An air manifold rides on the back of the wrist, at the rear edge of a therapy glove's cuff. Your part carries it there and keeps its hard underside off the forearm.

Datum: the middle of the manifold's rear edge, x toward the elbow. The manifold is 50 mm long and 56 mm wide. Its base has a ring of 28 sewing holes, 41 x 47 mm, centred at x = -25. Two screws go in from the skin side at x = -13, 8 mm either side of the middle; their heads are 4.2 mm wide, and service must reach them.

The neoprene cuff ends a few millimetres under the manifold's front edge. Ahead of x = -55 its surface slopes 14 degrees away from the arm. The wrist must still bend. The load is the manifold and the drag of a metre of hose. 20,000 a year.

Everything here can be cut flat and flexed into place, so I die-cut one piece of 2 mm black neoprene. It cushions the forearm and bends at the cuff by itself.

It is 50 mm wide and lies under the whole length of the manifold, whose bowed sides overhang it by up to 3 mm. Outside the sewing ring at its widest only about 1.6 mm of cloth is left, so the seam needs care there. Ahead of the manifold, 4 mm of free cloth takes up the 14-degree change of slope. The last 22 mm lie on the cuff and are box-stitched to it, which spreads the hose's drag over an area instead of one line of thread.

That tail narrows from 50 to 38 mm. The four end corners are rounded at 6 mm so that they don't lift. Two 6 mm holes under the screws let a driver through with the manifold still sewn on, and the 4.2 mm heads stay clear of the skin.

The model, in CadQuery:

```python
"""Apron. It carries the manifold on the wrist, and is box-stitched to the cuff; a driver reaches the screws through it."""

import math
import cadquery as cq

BLACK_T = 2
MANIFOLD_L = 50
MANIFOLD_R = 6
APRON_RUNS, APRON_W, APRON_END, DRIVER_HOLE = [(MANIFOLD_L + 1, 0), (4, -14), (22, 0)], 50, 38, 6  # the apron lies under the whole manifold, and then on the cuff
MANIFOLD_SCREWS = [(12, -8), (12, 8)]

(flat_l, _), (bend_l, bend), (cuff_l, _) = APRON_RUNS
angle = math.radians(-bend)
radius = bend_l / angle


def on_bend(depth, a):
    """The point of the bend at that angle, and that deep under the outer face."""
    r = radius + depth
    return (-flat_l - r * math.sin(a), radius - r * math.cos(a))


# under the manifold, and round the bend
apron = (
    cq.Workplane("XY")
    .moveTo(0, 0)
    .lineTo(-flat_l, 0)
    .threePointArc(on_bend(0, angle / 2), on_bend(0, angle))
    .lineTo(*on_bend(BLACK_T, angle))
    .threePointArc(on_bend(BLACK_T, angle / 2), (-flat_l, -BLACK_T))
    .lineTo(0, -BLACK_T)
    .close()
    .extrude(APRON_W / 2, both=True)
    .edges("|Y")
    .fillet(MANIFOLD_R)
)

# the tapered end on the cuff
cuff_plane = cq.Plane(
    origin=(*on_bend(0, angle), 0),
    xDir=(-math.cos(angle), math.sin(angle), 0),
    normal=(math.sin(angle), math.cos(angle), 0),
)
cuff_outline = (
    cq.Sketch()
    .polygon([
        (0, -APRON_W / 2),
        (cuff_l, -APRON_END / 2),
        (cuff_l, APRON_END / 2),
        (0, APRON_W / 2),
        (0, -APRON_W / 2),
    ])
    .vertices(">X")
    .fillet(MANIFOLD_R)
)
apron = apron.union(cq.Workplane(cuff_plane).placeSketch(cuff_outline).extrude(-BLACK_T))

driver_holes = (
    cq.Workplane("XZ")
    .pushPoints([(x - MANIFOLD_L / 2, z) for x, z in MANIFOLD_SCREWS])
    .circle(DRIVER_HOLE / 2)
    .extrude(BLACK_T)
)

result = apron.cut(driver_holes)
```
